Seven sprung pads press a row of switch keys, 52 mm apart. They all hang from one bar, which you are to design. Datum: the middle of its underside, x along the row, y back.

Each pad hangs on a knob. The knob's collar rests on the bar's top, and a 6 mm sleeve passes through; the sleeve's shoulder, 20 mm below the collar, must stop the pad after 8 mm of rise. Two 4 mm pins stand on each pad at y ±8.5. The front one guides, in a dry bush 5.5 mm outside and 8 long; the rear one only stops turning, and the two must never bind.

Pillars, M4, stand on top at x ±136 and ±272, y ±14. Legs, M4, hang below at x ±292, y ±14.

Pads push up with 6.4 N each; a fault can bring 123 N. Two bars a year.

Collar and shoulder are 20 mm apart and the pad rises 8, so the bar must be 12 mm thick. That also takes the whole 8 mm bush. The legs set the length, 600 mm, and the width is 40 mm. It is sawn from 6061-T6 flat bar and anodised.

At each pad three holes lie in one line: 6.4 mm for the sleeve, 5.5 mm for the bush, and 4.2 mm for the rear pin. The last has 0.2 mm of play, so an error of pitch between the pins cannot bind them. The router drills all holes in one set-up, which keeps the pitch; the bush seats are then reamed, since the bushes are pressed in.

The three holes leave 23.9 mm of width. If 123 N meets one point midway between the inner pillars, the moment is 123 x 272 / 4 = 8,360 N mm, and the stress 8,360 / (23.9 x 12² / 6) = 15 MPa. Pillar and leg holes are plain, 4.5 mm.

The model, in build123d:

```python
"""Pad bar."""

from build123d import *

SIDES = (-1, 1)
STANDING = (Align.CENTER, Align.CENTER, Align.MIN)
CLEAR = {3: 3.4, 4: 4.5, 5: 5.5, 10: 10.5}
PILLAR_PITCH = 136
PILLAR_Y = 14
PILLAR_HOLES = [(n * PILLAR_PITCH, k * PILLAR_Y) for n in (-2, -1, 1, 2) for k in SIDES]
PAD_BAR = (600, 40, 12)
LEG_X = 292
LEG_HOLES = [(s * LEG_X, k * PILLAR_Y) for s in SIDES for k in SIDES]
PADS = 7
PAD_PITCH = 52
PIN_Y = 8.5
DRY_BUSH_D = 5.5
STEADY_HOLE = 4.2  # the rear pin only keeps the pad from turning, so that no error of pitch binds the two
SLEEVE_HOLE = 6.4

with BuildPart() as bar:
    Box(*PAD_BAR, align=STANDING)
    with Locations(*PILLAR_HOLES, *LEG_HOLES):
        Hole(CLEAR[4] / 2)
    with GridLocations(PAD_PITCH, 0, PADS, 1):
        Hole(SLEEVE_HOLE / 2)
        with Locations((0, -PIN_Y)):
            Hole(DRY_BUSH_D / 2)  # H7 seats of the ISO 3547 bushes
        with Locations((0, PIN_Y)):
            Hole(STEADY_HOLE / 2)

result = bar.part
```
